Under a sidewalk robot, a removable plate covers the opening through which fuses are changed. Something must keep road spray out between plate and chassis. All positions are from the opening's centre.

- Opening: 58 × 152 mm, corners of radius 8, in a flat chassis floor.
- Cover: flat plate, 78 × 204 mm.
- Four M5 screws at ±22 across the short way and ±91 along the long way. Each passes through a washer 10 mm in diameter, which holds the faces 2 mm apart.
- The seal has to stay with the cover when that is taken off, and must not narrow the opening.
- One per robot, 40 a year.

The washers fix the gap at 2 mm, so the seal only has to be soft, thicker than that and closed-celled, as open cells would soak up the spray and let it through. Closed-cell EPDM sponge sheet of 3 mm is squeezed by a third, which takes up small waves in the two plates without bending them.

The shape is a closed frame. Its inside follows the opening exactly, 58 × 152 with 8 mm corners, so nothing hangs into the way of a hand. A land of 8 mm all round brings the outside to 74 × 168. That stays 2 mm inside the cover's long edges and 2 mm clear of the washers, whose nearest points lie 86 mm from the centre. The screws therefore stay outside the seal and need no holes in it.

It is laser-cut, as forty a year don't repay a cutting die, and glued to the cover.

CAD program (CadQuery, mm):

```python
"""Hatch gasket."""

import cadquery as cq

GASKET_T = 3
DOOR_LAND = 8
HATCH = (58, 152)


def panel(length, width, radius):
    """Rounded rectangle, as thick as the gasket."""
    return (
        cq.Workplane("XY")
        .rect(length, width)
        .extrude(GASKET_T)
        .edges("|Z")
        .fillet(radius)
    )


gasket = panel(*[size + 2 * DOOR_LAND for size in HATCH], 8 + DOOR_LAND)
gasket = gasket.cut(panel(*HATCH, 8))

result = gasket
```
